The rear wall of a small desk drawer closes the box and meets a fixed wooden cross tie when the drawer is pushed home. It sits between two side walls whose rebates, 8 mm long in the drawer's direction, leave 140 mm between them. A flat bottom is glued to its lower edge, and the desk's top passes 30 mm above that edge. The cross tie holds a 6 x 5 mm disc magnet on the drawer's centre line, 6 mm above the wall's lower edge and sunk 0.3 mm below the tie's face. The wall must carry the matching magnet, so that the pair holds the drawer with about 9 N without the brittle discs touching. Production is 30,000 a year, for indoor use.

This is a plain wall with one precise feature. Planed bamboo strip is sawn to 140 mm to fill the space between the rebates. Its 8 mm thickness brings it flush with the ends of the side walls, so the drawer meets the tie with a flat rear. Its 29 mm height leaves 1 mm under the desk's top.

The magnet sits in a flat-bottomed seat on the rear face, 6.1 mm across and 5.3 mm deep, centred 6 mm above the lower edge to face its mate. The 5 mm disc ends up 0.3 mm below the wood. Together with the tie's 0.3 mm this keeps a 0.6 mm gap, so wood meets wood and the discs are spared the knock.

Behind the seat 2.7 mm of wood remains, and between it and the lower edge about 3 mm. Both are enough for a 9 N pull on a glued magnet.

The part in CadQuery (millimetres):

```python
"""Drawer back."""

import cadquery as cq

tie_h = 14
runner_z = 21
tie_z = runner_z - tie_h / 2
drawer_w = 150
drawer_z = 5
bottom_t, side_t, rebate = 3, 8, 3
side_h = 29                                     # walls and face rise to 1 mm under the top, which closes the drawer
side_z = drawer_z + bottom_t
end_l = drawer_w - 2 * (side_t - rebate)
magnet_t = 5
magnet_hole = 6.1
magnet_sink = 0.3                               # wood meets wood, and no magnet touches its mate
magnet_seat = magnet_t + magnet_sink


def make_drawer_front():
    return cq.Workplane("XY").box(side_t, end_l, side_h, centered=(True, True, False))


back = (
    make_drawer_front()
    .faces("<X")
    .workplane(origin=(0, 0, tie_z - side_z))
    .hole(magnet_hole, magnet_seat)
)

result = back
```
